Two scrubbing rollers, 94 mm across and 550 mm long, turn side by side under a hood with their axes 96 mm apart and 54 mm below its ceiling, and they need water spread evenly along the line between them. The feed is 2 L/min of water and detergent at up to 2 bar, through a nipple with a 4.9 mm spigot that comes down through the ceiling 170 mm left of the middle. The hood's end plates are 560 mm apart inside, and the left one has an 8 mm opening, midway between the rollers and 7.5 mm below the ceiling, for flushing and rodding out; 2,000 hoods are built a year.

A straight tube from end plate to end plate does the job and can be rodded through from the left. I take 15 x 15 x 1.5 mm square tube in 304 stainless, 560 mm long: its flat top lies against the ceiling for welding, and its axis then falls on the flushing hole. The rollers clear its rounded lower corners by 10 mm.

Nine 1.2 mm jets, 60 mm apart, point down between the rollers; the last ones are 35 mm from the brushes' ends. Together they open 10 mm², against 144 mm² in the bore. Water therefore moves slowly in the tube, at 0.23 m/s or less, and leaves at about 3 m/s, so every jet sees nearly the same pressure.

A 5 mm hole on top takes the nipple's spigot. Sawing and drilling are all the tube needs.

The model, in build123d:

```python
"""Spray bar. The origin is the middle of its axis, 7.5 mm below the hood's ceiling; +x points left and +z up."""

import math
from build123d import *

WET_HALF = 275
ROLLER_GAP = 5
SCRUB_X = WET_HALF + ROLLER_GAP
SPRAY_TUBE = 15
SPRAY_WALL = 1.5
SPRAY_INLET = 170
ADD = Mode.ADD
CUT = Mode.SUBTRACT
X, Y, Z = Vector(1, 0, 0), Vector(0, 1, 0), Vector(0, 0, 1)
WAYS = {"x": X, "y": Y, "z": Z}


def across(axis, at):
    """The sketch plane square to an axis; its coordinates are (y, z), (x, z) or (x, y)."""
    return {"x": Plane.YZ.offset(at), "y": Plane.XZ.offset(-at), "z": Plane.XY.offset(at)}[axis]


def outline(corners):
    """A sketch of a polygon of (u, v) or (u, v, corner radius)."""
    with BuildSketch() as sketch:
        Polygon(*[c[:2] for c in corners], align=None)
        for u, v, radius in [c for c in corners if len(c) > 2 and c[2]]:
            fillet(sketch.vertices().sort_by_distance((u, v, 0))[0], radius)
    return sketch.face()


def box(u0, u1, v0, v1, radius=0):
    return [(u0, v0, radius), (u1, v0, radius), (u1, v1, radius), (u0, v1, radius)]


def window(size, u=0, v=0, grow=0):
    """Corners of a rounded rectangle (width, height, radius) about a point."""
    w, h, radius = size[0] / 2 + grow, size[1] / 2 + grow, size[2] + grow
    return box(u - w, u + w, v - h, v + h, radius)


def slab(axis, start, end, corners, mode=ADD):
    """Sketches an outline across an axis and extrudes it from start to end."""
    return extrude(across(axis, start) * outline(corners), amount=end - start, dir=WAYS[axis], mode=mode)


def pegs(axis, start, end, places, d, draft=0):
    """Cylinders along an axis; with draft they narrow from diameter d at start."""
    way, length = WAYS[axis] * math.copysign(1, end - start), abs(end - start)
    feet = [Plane(across(axis, start).from_local_coords((u, v, 0)), z_dir=way) for u, v in places]
    if draft:
        return [Solid.make_cone(d / 2, d / 2 - length * math.tan(math.radians(draft)), length, foot) for foot in feet]
    return [Solid.make_cylinder(d / 2, length, foot) for foot in feet]


def holes(axis, start, end, places, d, draft=0):
    add(pegs(axis, start, end, places, d, draft), mode=CUT)


SPRAY_JETS = [(x, 0) for x in range(-240, 241, 60)]

half = SPRAY_TUBE / 2
with BuildPart() as bar:
    slab("x", -SCRUB_X, SCRUB_X, window((SPRAY_TUBE, SPRAY_TUBE, 2)))
    slab("x", -SCRUB_X, SCRUB_X, window((SPRAY_TUBE, SPRAY_TUBE, 2), grow=-SPRAY_WALL), CUT)
    holes("z", -half, 0, SPRAY_JETS, 1.2)
    holes("z", 0, half, [(SPRAY_INLET, 0)], 5)

result = bar.part
```
